The user turns this part to set a mower's cutting height in nine steps, 40° apart.

Datum: the dial's axis, and the top of the fixed scale plate at z = 0.
- Stem to drive: about 10 mm across, with two flats 8.3 mm apart, which at the highest step are parallel to the line from the axis to the detent's ball; ends at z = 9 with a cored hole for a 3.5 mm screw.
- Detent: a 5 mm ball at radius 18, pushed up with 12 N. Its top is at z = 5.5 and can be pressed to 4.
- Fixed stop on the plate: radius 23 to 25.5, 20° long, 5.5 mm high; seen from above, it starts 30° anticlockwise from the ball. Travel between ends is 320°.
- Scale marks start at radius 31.5 and stay visible.
- A cap, 44 mm across, closes the top. Its two legs, 9 mm wide, hook outward at radius 13.2, 7.5 mm under its seat.
- Working torque 0.3 N·m; a user may force 2 N·m against either end.
- Wet hands, gloves, sun. 30,000 a year.

Wet or gloved hands need a large, ribbed grip. The body is 56 mm across with 40 ribs that bring it to 58.6 mm, still inside the scale marks, and it stands 19 mm high on its hub, which keeps the wall 0.4 mm off the plate. It is moulded in ASA because it lives in the sun, with an outer wall of about 2 mm.

A ring inside at radius 18 carries nine V-notches, 2.5 mm deep with 45° sides. With 12 N on the ball each holds about 12 × 0.018 = 0.22 N·m, which is easy to turn past and clear to feel.

Two lugs on the wall meet the fixed stop and together span 20°, so 320° of travel is left. Forced with 2 N·m, a lug takes about 80 N on some 10 mm², or 8 MPa.

The bore fits the stem with 0.1 mm of play, and a screw on top holds the dial down. With two like flats in the bore and on the stem, the dial would also fit half a turn out, and its stops would then lie four and a half steps from the true ends of the height's travel. So the bore has only one flat, which at the highest step is on the fixed stop's side. The stem's designer is asked to keep that flat and leave the opposite side round: the stem's round side, 5 mm from the axis, then can't pass the bore's flat, 4.2 mm from it. On a stem with both flats, the dial would still fit either way round. The one flat takes the working torque about 2 mm from its middle: 0.3 / 0.002 = 150 N on some 25 mm², or 6 MPa. The cap sits in a 1.6 mm recess, and its legs hook under two ribs.

The part in CadQuery (millimetres):

```python
"""Dial. Z is its axis and points up; the top of the scale plate, the brief's z = 0, is at z = 166 here."""

import math
import cadquery as cq

DIAL_STEPS = 9
DIAL_STEP = 40
DIAL_RANGE = (DIAL_STEPS - 1) * DIAL_STEP
CUP_TOP = 148
STEM_D = 10.6
STEM_TOP = 175
SCALE_Z = 166
DIAL_R = 28
DIAL_TOP = 185
DIAL_RIBS = 40
DETENT_R = 18
DETENT_Z = 170
ROOT_R = 0.8


def block(x0, x1, width, z0, z1, y=0.0, draft=0.6):
    """A block that is x0 to x1 by width at z0, drawn up to z1 and widening on the way."""
    more = 2 * (z1 - z0) * math.tan(math.radians(draft))
    return (
        cq.Workplane("XY", origin=((x0 + x1) / 2, y, z0))
        .rect(x1 - x0, width)
        .workplane(offset=z1 - z0)
        .rect(x1 - x0 + more, width + more)
        .loft(ruled=True)
    )


def stem(play):
    """The room for the height screw's stem, with one flat; the dial fits only one way round once the stem has that flat alone."""
    r, h = (STEM_D + play) / 2, STEM_TOP - CUP_TOP - 1
    peg = cq.Solid.makeCone(r, r - h * math.tan(math.radians(0.75)), h, cq.Vector(0, 0, CUP_TOP + 1))
    return cq.Workplane(obj=peg).cut(block(-8, 8, 4, SCALE_Z - 0.5, STEM_TOP, y=6.2 + play / 2, draft=0.75))


def around(tool, count):
    """Copies of a solid, evenly spaced about Z."""
    return cq.Workplane("XY").polarArray(0, 0, 360, count).eachpoint(lambda loc: tool.val().moved(loc))


def rings(body, *radii):
    """The round edges of these radii."""
    return body.edges("%CIRCLE").filter(lambda e: any(abs(e.radius() - r) < 0.01 for r in radii))


CAP_R, CAP_Z = 22, DIAL_TOP - 1.6
NOTCH, CATCH_R, CATCH_W, CATCH_Z = 2.5, 13.3, 9, CAP_Z - 7.5  # the detent's notches, and the ribs that the cap's two legs hook under

low, lug = SCALE_Z + 0.4, (360 - DIAL_RANGE) / 2

# section (radius, z), revolved about Z
dial = (
    cq.Workplane("XZ")
    .polyline([
        (1.95, STEM_TOP), (1.95, STEM_TOP + 2.5), (5, STEM_TOP + 2.5), (5.1, CAP_Z),
        (CAP_R + 0.2, CAP_Z), (CAP_R + 0.3, DIAL_TOP), (DIAL_R - 1.6, DIAL_TOP),
        (DIAL_R - 0.3, DIAL_TOP - 1.2), (DIAL_R, low), (DIAL_R - 1.9, low),
        (DIAL_R - 2.3, CAP_Z - 2), (DETENT_R + 1, CAP_Z - 2), (DETENT_R + 0.85, DETENT_Z),
        (DETENT_R - 0.85, DETENT_Z), (DETENT_R - 1, CAP_Z - 2), (7.8, CAP_Z - 2),
        (7.6, SCALE_Z), (1.95, SCALE_Z),
    ])
    .close()
    .revolve(360, (0, 0, 0), (0, 1, 0))
)
dial = rings(dial, 5, 7.8, DIAL_R - 2.3).fillet(1)
dial = rings(dial, DETENT_R - 1, DETENT_R + 1).fillet(ROOT_R)

# grip ribs, narrowing toward the top
rib_h = DIAL_TOP - 1.3 - low
less = rib_h * math.tan(math.radians(0.8))
rib_foot = cq.Sketch().rect(2.8, 2.7).vertices().fillet(0.8)
rib_head = cq.Sketch().rect(2.8 - 2 * less, 2.7 - 2 * less).vertices().fillet(0.8 - less)
rib = (
    cq.Workplane("XY")
    .placeSketch(rib_foot, rib_head.moved(cq.Location(cq.Vector(0, 0, rib_h))))
    .loft(ruled=True)
    .translate((DIAL_R - 0.1, 0, low))
)
dial = dial.union(around(rib, DIAL_RIBS))

# end stops
for y, turn in ((-1.4, 30), (1.4, 30 - lug)):
    dial = dial.union(block(23.4, DIAL_R - 1.4, 2.8, low, CAP_Z - 1, y=y).rotate((0, 0, 0), (0, 0, 1), turn))

# catches for the cap's legs, and the slots that the legs pass through
catch = block(CATCH_R, CATCH_R + 1.6, CATCH_W + 2.4, CATCH_Z, CAP_Z - 1)
slot = cq.Workplane("XY", origin=(CATCH_R - 2.1, 0, CAP_Z - 2)).box(2.1, CATCH_W + 0.6, 2, centered=(False, True, False))
dial = dial.union(around(catch, 2)).cut(around(slot, 2))

dial = dial.cut(stem(0.1))

notch = (
    cq.Workplane("YZ", origin=(DETENT_R - 2, 0, DETENT_Z))
    .polyline([(-NOTCH, 0), (NOTCH, 0), (0, NOTCH)])
    .close()
    .extrude(4)
)
dial = dial.cut(around(notch, DIAL_STEPS))

result = dial
```
